The lid closes the gear case of a spinning mop on a robot vacuum and carries its motor. On the right side the whole case also swings. Datum: the mop's axis, x toward the motor, z from the floor, in mm.

- The case's rim is at z 44.3. It is a band round circles of radius 21.9 at x 0, 15.3 at x 39 and 13.6 at x 55.2; its wall is 1.4 thick, of PA6-GF30. Screw holes: (12, ±22) and (44, ±17.3).
- Gear pins of Ø2 at x 22.8 and 39 end at z 45; hold their tops. Their gears reach z 39.7 and 43.5.
- Motor at x 55.2: Ø24.2, boss Ø6.2, two M2 holes 8 either side, shaft down.
- At x 0 a cam of Ø17.5 reaches z 52.1. A spring of Ø6 pushes up at z 52.3 with 5 N.
- A swing lever of PA6-GF30 with a bore of Ø28.2 turns round the motor's axis, z 46 to 51.6. Its finger, up to y 2, pushes with 22 N about 20 from that axis. Beyond the motor its teeth hang down to z 43.6, from 14.1 off the axis outward.
- A fixed bracket lies over the lever, z 49 to 50.6, and reaches 18.5 from the motor's axis toward the mop.
- A spring hook pulls with 18 N at (-2, -18.5), z 54.
- A lift sensor, 3 along x, 4 along y and 1.5 high, is glued on top of the lid at x 13, y 0.
- 120,000 a year, all alike.

One lid for both sides saves a mould; on the side that does not swing, the swing features stay idle.

The plate is 1.6 mm thick. Over the cam it rises to a dome, 18.4 mm wide inside, whose ceiling takes the spring's push. Round the motor stands a collar of Ø28, which is also the journal for the swing lever. I therefore choose PBT, which slides well and can be glued, and injection mould it in two halves. Plain PA6 also slides well, but over a wet mop it swells by about 1%, 0.28 mm on Ø28, and the lever's glass-filled bore by only about 0.3%, 0.08 mm. That would use up the whole play of 0.2 mm, and the lever would bind on the collar. The rim under the lid would jam too: over its length of 87.6 mm it would outgrow the glass-filled case by 0.7%, 0.6 mm, and it has 0.3 mm of play. PBT swells by less than 0.1%, so neither fit tightens when damp, and the collar stays at Ø28.

A dog beside the lever's finger takes its push. The spring's peg is Ø5 at its foot and narrows to a neck of 2.9 mm, where a screw's head keeps the hook on. At its foot the stress is 18 N x 8.1 mm / 12.3 mm³ = 12 MPa, low for PBT.

Underneath, two bosses hold the gear pins in blind holes, so the pins cannot climb out. A rim 0.6 mm deep centres the lid in the case before four screws close it.

The part in build123d (millimetres):

```python
"""Mop case lid, of PBT, which hardly swells when damp. Collar, dog and peg serve the swing; on the left they are idle."""

import math
from build123d import *
from build123d.topology.shape_core import SkipClean

THIN = 1.6
FINE = 0.6
PILOT_S = 1.7
CLEAR_S = 2.5
LEAD_IN = 0.3  # chamfer at the mouth of a seat
PIN_HOLE = 2.04  # a gear's pin lies captive in blind holes of the case and its cover
MODULE = 0.6
PINION = 12
STEP_WHEEL = 42
MOP_TEETH = 64
MOTOR_SCREW = 8  # from the shaft
CASE_TOP = 44.3
DOME_Z = 52.3
CASE_SCREWS = [(u, j * v) for u, v in ((12, 22), (44, 17.3)) for j in (-1, 1)]
BRACKET_Z = 49
COLLAR_D = 28
SWING_SPRING_Z = 54
PEG_TOP = 54.5


def polar(radius, degrees, about=(0, 0)):
    return (about[0] + radius * math.cos(math.radians(degrees)), about[1] + radius * math.sin(math.radians(degrees)))


def poly(points, r=0):
    """r rounds all corners; a point's third number rounds that one."""
    with BuildSketch() as outline:
        area = sum(a[0] * b[1] - a[1] * b[0] for a, b in zip(points, [*points[1:], points[0]]))
        Polygon(*(p[:2] for p in (points if area > 0 else points[::-1])), align=None)
        if r:
            fillet(outline.vertices(), r)
        for x, y, radius in (p for p in points if len(p) == 3):
            fillet(outline.vertices().sort_by_distance((x, y))[0], radius)
    return outline.sketch


def rect(x0, x1, y0, y1, r=0):
    return poly([(x0, y0), (x1, y0), (x1, y1), (x0, y1)], r)


def disc(d, *centres):
    with BuildSketch() as outline:
        with Locations(*(centres or [(0, 0)])):
            Circle(d / 2)
    return outline.sketch


def hull(*circles):
    """The outline of a band stretched round circles (x, y, radius)."""
    far = [max(circles, key=lambda c: c[2] + c[0] * math.cos(k / 115) + c[1] * math.sin(k / 115)) for k in range(722)]
    ring = [c for c, before in zip(far, far[-1:] + far) if c != before]
    ways = [math.degrees(math.atan2(b[1] - a[1], b[0] - a[0]) - math.acos((a[2] - b[2]) / math.dist(a[:2], b[:2]))) for a, b in zip(ring, ring[1:] + ring[:1])]
    with BuildSketch() as outline:
        with BuildLine():
            for a, b, came, goes in zip(ring, ring[1:] + ring[:1], ways[-1:] + ways, ways):
                ThreePointArc(polar(a[2], came, a), polar(a[2], came + (goes - came) % 360 / 2, a), polar(a[2], goes, a))
                Line(polar(a[2], goes, a), polar(b[2], goes, b))
        make_face()
    return outline.sketch


def slot(a, b, width):
    return hull((*a, width / 2), (*b, width / 2))


def drafted(outline, z0, z1, angle=FINE):
    """The outline carried from z0 to z1. It narrows on the way by the draft angle, or widens if that is negative."""
    solids = []
    for face in outline.faces():
        solid = Solid.extrude(Pos(0, 0, z0) * face, (0, 0, z1 - z0))
        if angle:
            sides = [f for f in solid.faces() if abs(f.normal_at().Z) < 0.5]
            solid = solid.draft(sides, Plane((0, 0, z0), z_dir=(0, 0, z1 - z0)), angle)
        solids.append(solid)
    return solids[0] if len(solids) == 1 else Part(solids)


def spun(profile, at=(0, 0), start=0, arc=360):
    """The profile (radius, z) revolved about an upright axis."""
    return Pos(*at) * Rot(0, 0, start) * Solid.revolve((Plane.XZ * poly(profile)).face(), arc, Axis.Z)


def pad(outline, z0, z1, angle=FINE, on=Plane.XY):
    add(on * drafted(outline, z0, z1, angle))


def pins(centres, d, z0, z1, angle=0, on=Plane.XY):
    one = drafted(disc(d), z0, z1, angle)
    return [on * (Pos(*c) * one) for c in centres]


def posts(centres, d, z0, z1, angle=FINE, on=Plane.XY):
    add(pins(centres, d, z0, z1, angle, on))


def holes(centres, d, z0, z1, angle=0, on=Plane.XY):
    cut(*pins(centres, d, z0, z1, angle, on))


def seats(centres, d, mouth, floor, lead=LEAD_IN):
    """Bores with a lead-in."""
    r = d / 2
    cut(*(spun([(0, mouth), (r + lead, mouth), (r, mouth + math.copysign(lead, floor - mouth)), (r, floor), (0, floor)], c) for c in centres))


def cut(*solids):
    with SkipClean():
        add(list(solids), clean=False, mode=Mode.SUBTRACT)


O = [(0, 0)]


def apart(a, b):
    """Centre distance of two gears."""
    return MODULE * (a + b) / 2


STEP = apart(PINION, STEP_WHEEL)
MOP_TRAIN = [(0, 0), *((apart(MOP_TEETH, PINION) + k * STEP, 0) for k in range(3))]
MOP_ARM = MOP_TRAIN[-1][0]
CASE_PEG = (-2, -18.5)


def case_outline(more):
    spindle, _, first, motor = MOP_TRAIN
    return hull((*spindle, 20.3 + more), (*first, 13.7 + more), (*motor, 12 + more))


def case_ears(d):
    return [slot(p, (p[0], p[1] * 0.8), d) for p in CASE_SCREWS]


def spring_peg(place, z):
    """The spring's hook lies round its neck, under a screw's head."""
    posts([place], 5, z, SWING_SPRING_Z - 0.35)
    posts([place], 2.9, SWING_SPRING_Z - 0.35, PEG_TOP)
    holes([place], PILOT_S + 0.05, PEG_TOP, PEG_TOP - 7.2, FINE)


_, second, first, motor = MOP_TRAIN
top = CASE_TOP + THIN
with BuildPart() as lid:
    pad(case_outline(THIN) + case_ears(5.2), CASE_TOP, top, 0)
    pad(rect(MOP_ARM - 22.5, MOP_ARM - 18, 2, 5), top, BRACKET_Z - 0.4)
    spring_peg(CASE_PEG, top)
    add([*pins(O, 22, top, DOME_Z + THIN, FINE), *pins([motor], COLLAR_D, top, BRACKET_Z + 2.6), *pins([second], 5, CASE_TOP, 39.8, FINE), *pins([first], 5, CASE_TOP, 43.6),
         drafted(case_outline(0.05) - case_outline(-0.9), CASE_TOP, CASE_TOP - 0.6, 0)])
    cut(*pins(O, 18.4, CASE_TOP - 1, DOME_Z, FINE), *pins([motor], 25, 53, top, FINE), *pins([motor], 6.3, CASE_TOP, top), *pins([(motor[0], j * MOTOR_SCREW) for j in (-1, 1)], 2.2, CASE_TOP, top),
        *pins(CASE_SCREWS, CLEAR_S, CASE_TOP, top))
    for centre, mouth in ((second, 39.8), (first, 43.6)):
        seats([centre], PIN_HOLE, mouth, 45)

result = lid.part
```
